This plate stands upright across the front of a sweeping robot's steel chassis and carries the forward sensors, 220 g in all, behind the nose cover. Sizes are (x from the middle, z above the floor), mm.

- It is welded to the front ends of two side walls, x 207 to 211 on each side. Each wall has a tab 20 high at z 175, projecting 2.
- It stands on a floor plate at z 133.
- Sensors, fixed from behind with M3: (0, 427), screws 30 to each side; (0, 384), 12 to each side; (0, 328), 14 above and below; speaker (110, 318), 22 to each side. Each has a plug in the middle of its back.
- The nose cover's two 4.2 screws: (±90, 372).
- Two brackets for floor sensors are welded on at x ±173 to ±199, z 198 to 214. A key must reach these sensors' backs, and the brush screws on the floor behind.
- Covers limit it to x 215 at z 310, 165 at z 390 and 60 at z 448.
- Leads to the headlight, the bumper and the charging strips run forward through it, between x -107 and 135 and z 165 and 239, and those to the floor sensors at x ±186, z 233. Ten lead clips stick to its back in a row, z 282 to 300.

Everything here fastens square to one plane, so a flat laser-cut blank does it, with no bends. The load is light; 2 mm mild steel welds well to the walls and holds the sensors in line.

The plate is 422 wide, so it covers the walls' ends, and a notch in each edge drops over the wall's tab to set the height. Above z 300 it narrows in two slopes to stay inside the covers.

Each sensor gets two 3.4 mm holes, with a 9.5 × 15 mm slot between them for its plug. The cover's screws pass through 5 mm holes.

A large window opens the middle. It is 290 wide at the bottom and widens to 400 above z 218. The step leaves steel where the brackets are welded, and the ears above it let a key reach the sensors' backs.

The part in build123d (millimetres):

```python
"""Camera plate, drawn lying flat: x from the middle, y the height above the floor (the brief's z), and the front face toward +z."""

from math import cos, radians, sin, tan
from build123d import *

SIDES = (1, -1)  # left, right
Z = Vector(0, 0, 1)
BRUSH_D = 376
BRUSH_Y = -256
BRUSH_TILT = 12
BRUSH_Z = BRUSH_D / 2 * sin(radians(BRUSH_TILT))
LENS_Z = 384
WINDOW_Z = 328
BROW_Z = 427
SHELL_BOSSES = [(s * 90, 372) for s in SIDES]
PLATE_X, PLATE_T = 207, 4
PLATE_OUT = PLATE_X + PLATE_T
CAMERA_PLATE_Y = -316


def outline(corners, r=0, grow=0):
    """A polygon with rounded corners; a third number is that corner's own radius."""
    if sum(a[0] * b[1] - a[1] * b[0] for a, b in zip(corners, [*corners[1:], corners[0]])) < 0:
        corners = corners[::-1]
    with BuildSketch() as sketch:
        Polygon(*[c[:2] for c in corners], align=None)
        for c in corners:
            if radius := c[2] if len(c) > 2 else r:
                fillet(sketch.vertices().sort_by_distance((*c[:2], 0))[0], radius)
        if grow:
            offset(amount=grow, kind=Kind.INTERSECTION)
    return sketch.sketch


def both(half):
    """Corners on +x, and their mirror images."""
    return [*half, *[(-c[0], *c[1:]) for c in reversed(half)]]


def pad(w, h, r=0, at=(0, 0)):
    with BuildSketch() as sketch:
        with Locations(at):
            RectangleRounded(w, h, r) if r else Rectangle(w, h)
    return sketch.sketch


def discs(d, places=((0, 0),)):
    with BuildSketch() as sketch:
        with Locations(*places):
            Circle(d / 2)
    return sketch.sketch


FLOOR_H = 100
SHEET_T = 2
TAB_W = 20
TAB_PLAY = 0.2
NOSE_TAB_Z = 175
SPEAKER_AT = (110, 318)
NOSE_SENSORS = {"Brow camera": ([(0, BROW_Z)], (30, 0)), "Colour camera": ([(0, LENS_Z)], (12, 0)), "Upright camera": ([(0, WINDOW_Z)], (0, 14)),
                "Speaker": ([SPEAKER_AT], (22, 0))}


def about(centre, places):
    return [(centre[0] + x, centre[1] + y) for x, y in places]


def sensor_screws(sensors):
    return [p for places, (x, y) in sensors.values() for at in places for p in about(at, [(x, y), (-x, -y)])]


def plug_slots(sensors):
    """A way for each sensor's plug, between its screws."""
    return [pad(*((9.5, 15) if x else (15, 9.5)), 2, at) for places, (x, _) in sensors.values() for at in places]


K_FACTOR = 0.38
EDGE_BREAK = 0.3  # the chamfer if broken is set; this plate goes without


def allowance(t, angle=90):
    """The length of a bend in the flat; the inside radius is one thickness."""
    return radians(abs(angle)) * t * (1 + K_FACTOR)


def folded(flat, t, bends=(), taps=None, broken=False):
    with BuildPart() as part:
        extrude(flat, t)
        if broken:  # the outline and the windows, on both faces
            chamfer([e for face in part.faces().filter_by(Plane.XY) for e in face.edges() if not e.is_closed], EDGE_BREAK)
        for d, places in (taps or {}).items():
            extrude(discs(d, places), t, mode=Mode.SUBTRACT)
        for start, way, angle in bends:
            way, length = Vector(way), allowance(t, angle)
            line = Plane(Vector(start), z_dir=way)
            hinge = Axis(Vector(*start, 2 * t if angle > 0 else -t), way.cross(Z))
            flange = split(part.part, line.offset(length), mode=Mode.PRIVATE)
            split(bisect_by=line, keep=Keep.BOTTOM)
            roots = [f for f in part.faces().filter_by(line) if abs(line.to_local_coords(f.center()).Z) < 1e-4]
            revolve(roots, hinge if angle > 0 else -hinge, abs(angle))
            add(flange.translate(-way * length).rotate(hinge, angle))
    return part.part


def floor_top(y):
    return BRUSH_Z + (FLOOR_H + PLATE_T) / cos(radians(BRUSH_TILT)) + (y - BRUSH_Y) * tan(radians(BRUSH_TILT))


def camera_plate_blank():
    with BuildSketch() as flat:
        add(outline(both([(PLATE_OUT, floor_top(CAMERA_PLATE_Y + SHEET_T)), (PLATE_OUT, 300), (150, 385, 20), (52, 442, 8)])))
        with BuildSketch(mode=Mode.SUBTRACT):
            add([discs(3.4, sensor_screws(NOSE_SENSORS)), *plug_slots(NOSE_SENSORS), discs(5, SHELL_BOSSES)])
            add(outline(both([(145, 150, 16), (145, 218), (200, 218), (200, 281)]), 6))  # its ears let a key reach the floor sensors and the brush screws
            add([pad(2 * PLATE_T + TAB_PLAY, TAB_W + TAB_PLAY, at=at) for at in both([(PLATE_OUT, NOSE_TAB_Z)])])
    return flat.sketch, SHEET_T


result = folded(*camera_plate_blank())
```
